Needed: a cover for the rear of a small equipment box under a drone, 20 a year. It keeps dust and splashes off a voltage regulator and comes off for service.

Positions are from the lower right corner of the box's open face, as seen from behind, with x to the left along its width and z up:

- The box's open face is 76 × 60 mm, with corners rounded to 2 mm.
- Its four screw bosses are centred 4.5 mm in from each edge. They take 2.2 × 6.5 mm thread-forming screws with heads 4.2 mm wide and 1.8 mm high. The pilots are 7 mm deep.
- Crews want a place to lash a cord of up to 4 mm, beyond the edge at x = 76 and near z = 12. Nothing stands within 20 mm of that edge.
- The cover carries no load from the aircraft, only a tug on the cord.
- Screw heads shouldn't catch on grass or leads.

A flat plate does the whole job, so the lid is 3 mm of ASA, printed on its inner face with the screw seats upward. Nothing on it needs support, and the smooth bed side meets the box.

It follows the box's outline of 76 × 60 mm. Each screw has a 2.6 mm hole and a seat 4.6 mm wide, sunk by 1.6 mm. The heads then stand only 0.2 mm proud, and 1.4 mm of plastic stays under them. The screws still reach 5.1 mm into the bosses, well short of the pilots' ends.

The cord gets an ear in the same plane, 16 mm tall, which reaches 15 mm past the edge. Its 5 mm hole sits in the middle of that reach, with 5 mm of material left toward the outer edge. Making the ear part of the lid means that a broken one costs a flat print, not a new box.

CAD program (FreeCAD, mm):

```python
"""Lid of the equipment box. The brief's corner lies at x = 8, z = 9 here; y points out of the box, and the lid's outer face is at y = 99."""

import FreeCAD as App
import Part
from FreeCAD import Vector

CLEAR_22 = 2.6
DETECTOR_Y = (-3, 64)
BOX_LID_T, BOX_LID_SINK = 3, 1.6
REAR_X, REAR_Y, REAR_Z = (8, 84), (DETECTOR_Y[1], 99), (9, 69)
REAR_EAR_Z, REAR_EAR = 21, 15


def inset(limits, low, high):
    return limits[0] + low, limits[1] - high


def rounded_plate(x, z, width, height, radius):
    """A plate of the lid's thickness, centred on x and z, with rounded corners."""
    corner = Vector(x - width / 2, REAR_Y[1] - BOX_LID_T, z - height / 2)
    plate = Part.makeBox(width, BOX_LID_T, height, corner)
    return plate.makeFillet(radius, [e for e in plate.Edges if e.BoundBox.YLength > BOX_LID_T / 2])


REAR_LID_SCREWS = [(x, z) for x in inset(REAR_X, 4.5, 4.5) for z in inset(REAR_Z, 4.5, 4.5)]

inward = Vector(0, -1, 0)

lid = rounded_plate(sum(REAR_X) / 2, sum(REAR_Z) / 2, REAR_X[1] - REAR_X[0], REAR_Z[1] - REAR_Z[0], 2)
ear = rounded_plate(REAR_X[1], REAR_EAR_Z, 2 * REAR_EAR, REAR_EAR + 1, 4)  # lashing ear
lid = lid.fuse(ear).removeSplitter()

holes = [Part.makeCylinder(2.5, BOX_LID_T + 2, Vector(REAR_X[1] + REAR_EAR / 2, REAR_Y[1] + 1, REAR_EAR_Z), inward)]
for x, z in REAR_LID_SCREWS:
    holes.append(Part.makeCylinder(CLEAR_22 / 2, BOX_LID_T + 2, Vector(x, REAR_Y[1] + 1, z), inward))
    holes.append(Part.makeCylinder(2.3, BOX_LID_SINK + 1, Vector(x, REAR_Y[1] + 1, z), inward))
for hole in holes:
    lid = lid.cut(hole)

result = lid
Part.show(result)
```
